A roller chain, ISO 08B, joins the two large wheels at each end of a pallet shuttle, and this part presses outward on its upper run from inside the loop. It turns on a fixed steel stud of 20 mm diameter, between the frame's face and a 26 mm rim 19.4 mm away; the chain's middle runs 11 mm from that face, its side plates are 11.8 mm high and spread over 14.6 mm, and with a new chain the stud's axis lies 21 mm below the chain's pitch line. The load is about 0.1 kN in steady running and 0.8 kN when accelerating with a worn chain, at up to 0.64 m/s of chain speed; nobody oils it, the store is at -25 °C, and 800 are needed a year.

Running dry on steel, with a chain rolling over it, calls for a plastic that slides well and stays tough in the cold. Acetal does both, and it needs no bush. Drilled and faced from rod, the part is a plain ring.

The diameter is 30 mm. Its radius and half a side plate make 15 + 5.9 = 20.9 mm, so it just touches a new chain 21 mm above its axis. The length of 19 mm leaves 0.2 mm at each end and carries all the side plates, which lie between 3.7 and 18.3 mm from the frame.

The bore is 20.2 mm. Cooled by 45 °C, acetal shrinks about 0.1 mm on this diameter, so the roller still turns freely. The bore's pressure is 800 / (20 x 19) = 2.1 MPa at the peak and about 0.3 MPa in steady running.

CAD program (build123d, mm):

```python
"""Aisle tensioner roller."""

import math
from build123d import *

CHAMFER = 0.5
TENSIONER_STUD_D = 20
TENSIONER_PLAY = 0.2
AISLE_TENSIONER = dict(d=30, length=19, at=205, travel=28)


def stepped(start, *steps, bore=False, chamfer=CHAMFER):
    """The (diameter, z) outline of a shaft or bore that runs up from start in steps of (diameter, end), with every outside corner chamfered except at small steps."""
    sign, points = (1 if bore else -1), []
    for k, (d, end) in enumerate(steps):
        for z, way, other in ((start, 1, k - 1), (end, -1, k + 1)):
            drop = (steps[other][0] - d) * sign if 0 <= other < len(steps) else math.inf
            corner = [(d + sign * 2 * chamfer, z), (d, z + way * chamfer)] if drop > 4 * chamfer else [(d, z)]
            points += corner[::way]
        start = end
    return points


def section(outside, inside=None):
    """Half the section of a turned piece, between its outside and its bore."""
    back = inside[::-1] if inside else [(0, outside[-1][1]), (0, outside[0][1])]
    with BuildSketch(Plane.XZ) as half:
        Polygon(*[(d / 2, z) for d, z in outside + back], align=None)
    return half.sketch


TENSIONER_BORE = TENSIONER_STUD_D + TENSIONER_PLAY


def tensioner_roller_outside(tensioner):
    return stepped(0, *tensioner.get("neck", []), (tensioner["d"], tensioner["length"]))


tensioner = AISLE_TENSIONER

with BuildPart() as roller:
    revolve(section(tensioner_roller_outside(tensioner), stepped(0, (TENSIONER_BORE, tensioner["length"]), bore=True)), Axis.Z)

result = roller.part
```
